Midway in the gear train of a damper actuator, this compound gear turns at 8 rpm on a fixed, hardened pin of 4.96 mm. A 12-tooth, module 0.6 steel pinion drives it from 17.1 mm away, covering z=115 to 127, and at times slides up by 6.5 mm while still in mesh. It drives a 48-tooth, module 0.8 wheel 24 mm away, which lies at z=128 to 134. Both reductions are fixed, 3.75 and 4, and pinions in this train have a profile shift of +0.3, wheels -0.3. A spacer at z=122 and a boss at z=134.3 hold it endways. With the damper jammed, the meshes carry 100 and 250 N. The train is greased once, for life, and 20,000 gears are wanted a year.

The ratios fix the teeth: a 45-tooth wheel of module 0.6 and a 12-tooth pinion of module 0.8. The pinion decides the material. In a jam its root sees 250 / (6 x 0.8 x 0.33) = 158 MPa, beyond any plastic gear. Sintered steel takes it once hardened, and wheel and pinion come out of the press as one piece with nothing to join.

The wheel is 5 mm wide and starts at z=122, so the driving pinion still covers it when it slides up. The pinion runs from z=127 to 134 and covers the whole 6 mm of the wheel it drives. That leaves 0.3 mm of end play.

Between the 5 mm bore and the pinion's root 1.5 mm of steel remain. The bore is ground after hardening and has a 0.3 mm lead at each end. Oil in the pores backs up the grease on the pin.

The part in CadQuery (millimetres):

```python
"""Third gear."""

from math import acos, cos, degrees, pi, radians, sin, tan
import cadquery as cq

STAGES = [(0.5, 12, 45), (0.6, 12, 40), (0.6, 12, 45), (0.8, 12, 48), (1.0, 12, 48)]
SHIFT, BACKLASH = 0.3, [0.1, 0.15, 0.1, 0.12, 0.12]  # profile shift of the pinions; backlash of each pair
WHEEL_Z = [(104.5, 108.5), (109, 115), (122, 127), (128, 134), (117.5, 127)]
PINION_Z = [(104.5, 110), (108.5, 115), (115, 127), (127, 134), (116, 128)]
AXLE_D = 5
GEAR_LEAD = 0.3


def polar(radius, angle):
    return radius * cos(radians(angle)), radius * sin(radians(angle))


def toothed(stage, wheel):
    """A stage's pinion or wheel with involute teeth, 20 degrees, one tooth on +x."""
    module, count, shift = STAGES[stage][0], STAGES[stage][1 + wheel], -SHIFT if wheel else SHIFT
    pitch, pressure = module * count / 2, radians(20)
    base, tip, root = pitch * cos(pressure), pitch + module * (shift + 1), pitch - module * (1.25 - shift)
    foot = root + 0.25 * module
    start = max(base, foot)

    def half(r):
        roll = acos(min(base / r, 1))
        return degrees((pi / 2 + 2 * shift * tan(pressure) - BACKLASH[stage] / module / 2) / count + tan(pressure) - pressure - tan(roll) + roll)

    radii = [start + (tip - start) * f for f in (0, 0.1, 0.35, 0.65, 1)]
    z0, z1 = (WHEEL_Z if wheel else PINION_Z)[stage]
    outline = cq.Workplane("XY", origin=(0, 0, z0)).moveTo(*polar(foot, -half(start)))
    for k in range(count):
        a, b = 360 * k / count, 360 * (k + 1) / count
        if start > foot:
            outline = outline.lineTo(*polar(start, a - half(start)))
        outline = (
            outline
            .spline([polar(r, a - half(r)) for r in radii[1:]], includeCurrent=True)
            .threePointArc(polar(tip, a), polar(tip, a + half(tip)))
            .spline([polar(r, a + half(r)) for r in radii[-2::-1]], includeCurrent=True)
        )
        if start > foot:
            outline = outline.lineTo(*polar(foot, a + half(start)))
        outline = outline.threePointArc(polar(root, (a + b) / 2), polar(foot, b - half(start)))
    return outline.close().extrude(z1 - z0)


def gear_bore(d, z0, z1, lead=GEAR_LEAD):
    """A bore with a lead-in at each end."""
    r = d / 2
    return (
        cq.Workplane("XZ")
        .polyline([(0, z0), (r + lead, z0), (r, z0 + lead), (r, z1 - lead), (r + lead, z1), (0, z1)])
        .close()
        .revolve(360, (0, 0), (0, 1))
    )


def gear_blank(stage):
    """The wheel of one stage with the pinion of the next."""
    return toothed(stage, True).union(toothed(stage + 1, False))


def gear_ends(stage):
    heights = WHEEL_Z[stage] + PINION_Z[stage + 1]
    return min(heights), max(heights)


stage = 2
bore = AXLE_D

result = gear_blank(stage).cut(gear_bore(bore, *gear_ends(stage)))
```
